- Holds a tether's plug on an underwater vehicle, and must be undone from outside with a simple key.
- Datum: the top of the fixed tube, z = 0.
- Tube: anodised aluminium, M22 x 1.5, threaded down to -12.
- Plug: collar 20 mm across, from 0 to +4, resting on the tube.
- Above the collar the tether has a soft boot, 17.5 mm across at most. The nut has to slide over it. The boot's stiff root ends at +9, and above that it bends any way.
- Shell round it: a 29.5 mm hole that lifts off over the nut. Its outer surface is at about +23, and falls to about +18 on the side away from the vehicle's middle.
- Pull of 300 N, up or sideways, in sea water.
- 25 are needed each year.

The nut does two jobs: it clamps the collar, and it backs the boot where it starts to bend. I turn it from acetal, which slides on the boot and can't seize on the aluminium thread.

It is 28 mm across, which clears the shell's hole by 0.75 mm all round, and runs from -10 to +19. The thread engages over about 9 mm. The bore then narrows to 17.9 mm, just over the boot, and leaves a ledge about 1 mm wide on the collar: a straight pull of 300 N on 62 mm² is under 5 MPa.

From +9 the bore opens as a bell of 25 mm radius to 21 mm at +17.7, so the boot lies on a curve as it starts to bend. But the bell turns it by only 20°, and a sideways pull bends it further, over the mouth's rim. A bell that ran on to the top would still turn it by only 24° and end there in a sharp corner, so I round the rim to 2 mm, which carries the curve on to the flat top. Two notches across the top, 4 mm wide and 2.5 deep, take a forked key that straddles the tether. The boot is pressed across them too, so their inner edges are broken by hand to 0.5 mm.

The model, in FreeCAD:

```python
"""Tether nut. Draws the plug's collar onto the stem, and backs the boot's root with a bell mouth. A forked key turns it from outside the shell.
Here z = 78 is the top of the stem, the fixed tube, which is z = 0 in the brief"""

import math
import FreeCAD as App
import Part
from FreeCAD import Vector

BOOT_D = 17.5
BOOT_ROOT = 87
STEM_D = 22
STEM_TOP = 78
PLUG_COLLAR_H = 4
LOCK_D, LOCK_Z, LOCK_TOP, LOCK_PLAY, LOCK_BELL, LOCK_RIM, LOCK_NOTCH = 28, 68, 97, 0.2, 25, 2, (4, 2.5)  # the tether's nut


def section(*corners):
    """Half the section of a round piece: corners (radius, z); a third number is the radius of the arc that leads to it."""
    edges = []
    for a, b in zip(corners, [*corners[1:], corners[0]]):
        start, end = Vector(a[0], 0, a[1]), Vector(b[0], 0, b[1])
        if len(b) > 2:
            chord = end - start
            rise = b[2] - math.sqrt(b[2] ** 2 - (chord.Length / 2) ** 2)
            left = Vector(-chord.z, 0, chord.x).normalize()
            middle = (start + end) * 0.5 + left * rise
            edges.append(Part.Arc(start, middle, end).toShape())
        else:
            edges.append(Part.LineSegment(start, end).toShape())
    return Part.Face(Part.Wire(edges))


COLLAR_TOP = STEM_TOP + PLUG_COLLAR_H

r, thread, bore = LOCK_D / 2, STEM_D / 2, BOOT_D / 2 + LOCK_PLAY
turn = math.asin((LOCK_TOP - LOCK_RIM - BOOT_ROOT) / (LOCK_BELL - LOCK_RIM))  # where the bell runs into the rim's round
mouth = (bore + LOCK_BELL * (1 - math.cos(turn)), BOOT_ROOT + LOCK_BELL * math.sin(turn))
ring = section((thread + 0.6, LOCK_Z), (thread, LOCK_Z + 0.6), (thread, STEM_TOP - 1), (thread + 0.1, STEM_TOP - 1), (thread + 0.1, COLLAR_TOP),
    (bore, COLLAR_TOP), (bore, BOOT_ROOT), (*mouth, LOCK_BELL), (mouth[0] + LOCK_RIM * math.cos(turn), LOCK_TOP, LOCK_RIM),
    (r - 0.5, LOCK_TOP), (r, LOCK_TOP - 0.5),
    (r, LOCK_Z + 0.8), (r - 0.8, LOCK_Z)).revolve(Vector(0, 0, 0), Vector(0, 0, 1), 360)
notch = Part.makeBox(LOCK_NOTCH[0], LOCK_D + 2, LOCK_NOTCH[1],
    Vector(-LOCK_NOTCH[0] / 2, -(LOCK_D + 2) / 2, LOCK_TOP - LOCK_NOTCH[1]))
ring = ring.cut(notch)  # the inner edges are broken by hand to 0.5

result = ring
Part.show(result)
```
